A sample bottle is filled from a PFA tube, 12.7 mm outside, that hangs down over it. The tube needs a small fixed arm to hold its end in line with the bottle.

The arm stands out from a polypropylene bulkhead, which can be grooved 2 mm deep for it. The tube's axis is 110 mm in front of the bulkhead's face. The tube bends downward above the arm and is straight from 1602 mm above the ground to its open end at 1550.

A hood slides on the tube. It is 34 mm high, with a flat top 30 mm across, and the arm's underside is its upper stop. Pushed up, the hood must still cover no more than the tube's last 40 mm. Allow 20 N upward from the driver's hand.

Acid drops and wash water hit the arm after each sample. Each of our 60 cabinets a year has one.

The height follows from the tube and the hood. The arm's top lies at 1600 mm, just below the end of the bend, so the hole holds straight tube. Its underside at 1590 mm leaves the 40 mm of tube that the hood may use.

The hole is 13 mm, 0.3 mm over the tube. That keeps the spout in line and still lets the tube be threaded through. The arm is 30 mm wide, as wide as the hood's flat top, and reaches 125 mm from the bulkhead, which leaves 8.5 mm of plastic beside and in front of the hole.

PP 10 mm thick is enough: 20 N at 110 mm gives 2,200 N mm at the wall, and 30 x 10² / 6 = 500 mm³ makes that 4.4 MPa. It also resists the acid and welds to the bulkhead. A further 2 mm of length enters the groove and sets the position for welding. The piece is routed from an offcut, with its front corners rounded to 10 mm.

The part in FreeCAD (millimetres):

```python
"""Spout guide.

y = 0 is the bulkhead's face, x = 0 the arm's middle and z = 0 its top, 1600 above the ground.
BULKHEAD_Y and BOTTLE_AT are measured from the cabinet's front and middle.
"""

import FreeCAD as App
import Part
from FreeCAD import Vector

SHEET = 10  # thickness of the PP
CUTTER_R = 5  # router cutter; the front corners have twice this radius
DADO = 2
BULKHEAD_Y = 260
BOTTLE_AT = (240, 150)
GUIDE_W = 30
GUIDE_L = 125
BOTTLE_SEAT_AT = (0, BOTTLE_AT[1] - BULKHEAD_Y)
GUIDE_HOLE = 13


def shelf(w, length):
    """A small shelf that stands out along -y from the wall that it is let into."""
    board = Part.makeBox(w, length + DADO, SHEET, Vector(-w / 2, -length, -SHEET))
    corners = [
        e for e in board.Edges
        if abs(e.CenterOfMass.y + length) < 1e-6 and abs(e.CenterOfMass.z + SHEET / 2) < 1e-6
    ]
    return board.makeFillet(2 * CUTTER_R, corners)


plate = shelf(GUIDE_W, GUIDE_L)
hole = Part.makeCylinder(GUIDE_HOLE / 2, SHEET, Vector(*BOTTLE_SEAT_AT, -SHEET))

result = plate.cut(hole)
Part.show(result)
```
